- Closes the front of a tow tractor's hollow backrest and carries the pad that a standing rider leans on.
- Measure back from the front edges of the backrest's side walls, sideways from the centreline, and up from the floor.
- The side walls' inner faces are 728 mm apart. The panel fills the space between them, flush with their front edges.
- Deck top at 165 mm, underside of the backrest's top plate at 1,208 mm.
- At those front edges the wheel fenders rise to 211 mm, from 283 mm off the centreline outward.
- Inside stand two 50 mm square posts, centred 315 mm off the centreline, with front faces 34 mm back. Cables on the right, 232 mm out, come to within 40 mm of the front.
- The pad is glued on: 236 wide, 45 thick, from 690 to 1,152 mm up. It should stand less than 10 mm proud of the side walls.
- Six M5 x 6 button-head screws go into the panel's front, 315 mm off the centreline on each side, at 386, 738 and 1,090 mm up.
- Load: 250 N from the rider's back. 150 a year.

A 45 mm pad that may stand only 10 mm proud needs a recess. The middle of the panel is set back 40 mm, so the pad ends 5 mm ahead of the side walls. The recess is flat for 124 mm each side of the centreline, enough for the pad's 118.

Four 45° bends form it from one laser-cut sheet of 3 mm S235. The folds run the full height and stiffen the panel against the rider's back. The outer strips stay at the front, clear of posts and cables.

Both lower corners are notched to 212 mm, from 282 mm off the centreline outward, where the fenders pass. Six tapped M5 holes sit in the outer strips. The edges are straight, and the panel is stitch-welded between the side walls. Bent sheet varies, so the panel has play to go in: it is 727 mm wide in the 728 mm gap, and its notches clear the fenders' inner sides and tops by about 1 mm. At the full 728 mm, with notches cut to the fenders' own 283 and 211 mm, it would jam as soon as a bend came out a little wide. The welds bridge the 0.5 mm gaps at the walls.

The part in CadQuery (millimetres):

```python
"""Backrest panel. x runs forward from the rear axle, with the side walls' front edges at x = 36; y runs left from the centreline, z up from the floor."""

import math
import cadquery as cq

SIDES = (-1, 1)  # right, left
HALF_WIDTH = 400
DECK_Z = 165
REAR_R = 103
FENDER_R = 113
RAIL_Y = 283
BACK_FRONT_X = 36
BACK_HALF = 370
BACK_T = 6
BACK_TOP = 1208
PANEL_T, PANEL_X, PANEL_Y, COLUMN_Y = 3, -4, 125, 165
WALL_PLAY, FENDER_PLAY = 0.5, 1  # at each side, for the bends' tolerance
COLUMN_SCREWS = [(s * 315, 738 + k * 352) for s in SIDES for k in (-1, 0, 1)]


def mirrored(points):
    """The points, then their images across the first axis on the way back."""
    return [*points, *[(x, -y) for x, y in points[::-1]]]


PANEL_EDGE = BACK_T - BACK_HALF + WALL_PLAY
BEND_SHIFT = PANEL_T * math.tan(math.radians(45 / 2))  # between a 45 degree bend's corners on the two faces
PANEL_LINE = mirrored([(BACK_FRONT_X, PANEL_EDGE), (BACK_FRONT_X, -COLUMN_Y), (PANEL_X, -PANEL_Y)])
REAR_LINE = mirrored([
    (BACK_FRONT_X - PANEL_T, PANEL_EDGE),
    (BACK_FRONT_X - PANEL_T, -COLUMN_Y - BEND_SHIFT),
    (PANEL_X - PANEL_T, -PANEL_Y - BEND_SHIFT),
])


def arch_z(x):
    """The height of the fender's outside."""
    return REAR_R + math.sqrt(FENDER_R ** 2 - x ** 2)


panel = (
    cq.Workplane("XY", origin=(0, 0, DECK_Z))
    .polyline(PANEL_LINE + REAR_LINE[::-1])
    .close()
    .extrude(BACK_TOP - DECK_Z)
)

# Bends: one thickness inside, two outside
for x, radius in (
    (BACK_FRONT_X, 2 * PANEL_T),
    (BACK_FRONT_X - PANEL_T, PANEL_T),
    (PANEL_X, PANEL_T),
    (PANEL_X - PANEL_T, 2 * PANEL_T),
):
    corners = cq.selectors.BoxSelector((x - 0.1, -200, DECK_Z), (x + 0.1, 200, BACK_TOP))
    panel = panel.edges("|Z").edges(corners).fillet(radius)

screw_holes = cq.Workplane("YZ").pushPoints(COLUMN_SCREWS).circle(5 / 2).extrude(BACK_FRONT_X)
panel = panel.cut(screw_holes)

# Notches over the fenders
notch_y = RAIL_Y - FENDER_PLAY
notch_top = round(arch_z(BACK_FRONT_X - PANEL_T) + FENDER_PLAY)
for s in SIDES:
    notch = (
        cq.Workplane("XY", origin=(BACK_FRONT_X / 2, s * (notch_y + HALF_WIDTH) / 2, DECK_Z))
        .rect(BACK_FRONT_X, HALF_WIDTH - notch_y)
        .extrude(notch_top - DECK_Z)
    )
    panel = panel.cut(notch)

result = panel
```
